Finger and thumb draw a shallow coin tray out by this small knob in the middle of its front. One a tray, 1,300 a year, for a premium cabinet in a traditional style.

The tray's front face is the datum. Behind it is a 2 mm facing with a 3.4 mm hole, then a threaded M3 insert 6 long; the hole behind it ends 8.5 from the face. Trays are stacked at a pitch of 16.4, so the next knobs sit directly above and below, and fingers must get in between or at the sides. A sliding door passes 16.5 mm in front of the face and must never touch.

A full tray slides with about 4 N, but allow for a sharp tug. The knob will be handled for decades and must screw in by hand, without a tool mark on its face.

Turned brass suits both the style and the number: each knob comes off the bar threaded and is parted off, with no mould to pay for.

The head is 10 mm across, so 6.4 mm stays free between one knob and the next. The whole knob stands 8 mm out, just under half the room before the door. Behind the head a cove of 1.5 mm radius narrows to a 4 mm neck, which lets fingertips hook behind the rim. The cove is a shape that a round tool reaches in one plunge. A foot 7 mm across covers the 3.4 hole and seats on the facing.

The M3 shank is 7.5 long. It passes the facing and reaches 5.5 into the insert, 1 mm short of the hole's end.

The face has a small raised boss and a round groove 0.7 deep, sunk by a ball cutter after turning. About 1 mm of rim remains outside it.

The part in FreeCAD (millimetres):

```python
"""Tray knob."""

import FreeCAD as App
import Part
from FreeCAD import Vector

M3_SHANK = (3, 7.5, 0.5)
TRAY_KNOB = dict(foot=1, neck=4, cove=1.5, rings=[(10, 7.2, 0.4), (3.5, 8, 0.5)], shank=M3_SHANK)
RING_D, RING_R, RING_SUNK = 6, 1, 0.7  # the round groove between a tray knob's rim and its boss


def circles(shape, radius):
    return [e for e in shape.Edges if isinstance(e.Curve, Part.Circle) and abs(e.Curve.Radius - radius) < 1e-6]


def knob(foot, neck, cove, rings, shank):
    base, under = neck / 2 + cove, foot + 2 * cove
    (head, rim, edge), (boss, top, rounding) = rings
    d, length, pitch = shank
    lead = 0.7 * pitch
    lower = Part.makePolygon([
        Vector(0, 0, -length),
        Vector(d / 2 - lead, 0, -length),
        Vector(d / 2, 0, lead - length),
        Vector(d / 2, 0, 0),
        Vector(base, 0, 0),
        Vector(base, 0, foot),
    ])
    waist = Part.Arc(
        Vector(base, 0, foot), Vector(neck / 2, 0, foot + cove), Vector(base, 0, under)
    ).toShape()
    upper = Part.makePolygon([
        Vector(base, 0, under),
        Vector(head / 2, 0, under),
        Vector(head / 2, 0, rim),
        Vector(boss / 2, 0, rim),
        Vector(boss / 2, 0, top),
        Vector(0, 0, top),
        Vector(0, 0, -length),
    ])
    profile = Part.Face(Part.Wire(lower.Edges + [waist] + upper.Edges))
    body = profile.revolve(Vector(0, 0, 0), Vector(0, 0, 1), 360)
    body = body.makeFillet(edge, circles(body, head / 2))
    top_edges = [e for e in circles(body, boss / 2) if abs(e.Curve.Center.z - top) < 1e-6]
    return body.makeFillet(rounding, top_edges)


groove = Part.makeTorus(
    RING_D / 2, RING_R, Vector(0, 0, TRAY_KNOB["rings"][0][1] + RING_R - RING_SUNK)
)

result = knob(**TRAY_KNOB).cut(groove)
Part.show(result)
```
